Two small support wheels set how hard a scrubber robot's squeegee presses on the floor, each on an upright M8 stem that screws through a steel plate and is locked from above by a nut 6.8 mm high; this part stands round the stem and brings the nut up to where a hand can reach it. From the plate's top face (the datum), the underside of the stem's hand knob is 53.2 mm up at the wheel's lowest setting, and the nut has to fit below it; at the stem's axis the plate is 49 mm wide, and it narrows to the rear, where it ends 18 mm behind that axis. It sees dirty water, detergent, knocks and the clamping force of the nut, and the maker needs 2,400 a year.

Height is the fixed point here: 53.2 − 6.8 leaves 46.4 mm between plate and nut, so the sleeve is 46 mm long.

I turn it from acetal bar, which neither rusts nor seizes on the stem's thread. The bore is 8.6 mm, so the M8 stem passes freely while it is being set.

The outside is 36 mm, which ends flush with the plate's rear edge and gives the locked stem a broad foot against knocks on the wheel. The nut is 13 mm across its flats, but its chamfered face may bear on a ring only 11.6 mm across outside the bore, about 48 mm²; a clamping force of 2 kN gives 42 MPa, which acetal carries, as it yields at about 65 MPa. It creeps under such a load, though, so the nut has to be checked and tightened again in use. Both ends are flat and square to the bore, with 1 mm chamfers on the outside. A plain cylinder has no pocket where dirty water could stand.

CAD program (FreeCAD, mm):

```python
"""Adjuster sleeve."""

import FreeCAD as App
import Part
from FreeCAD import Vector


def revolved(profile):
    """A turned body about the z axis, from corners (radius, z)."""
    points = [Vector(r, 0, z) for r, z in profile]
    face = Part.Face(Part.makePolygon(points + [points[0]]))
    return face.revolve(Vector(0, 0, 0), Vector(0, 0, 1), 360)


SLEEVE_PROFILE = [(4.3, 0), (17, 0), (18, 1), (18, 45), (17, 46), (4.3, 46)]

sleeve = revolved(SLEEVE_PROFILE)

result = sleeve
Part.show(result)
```
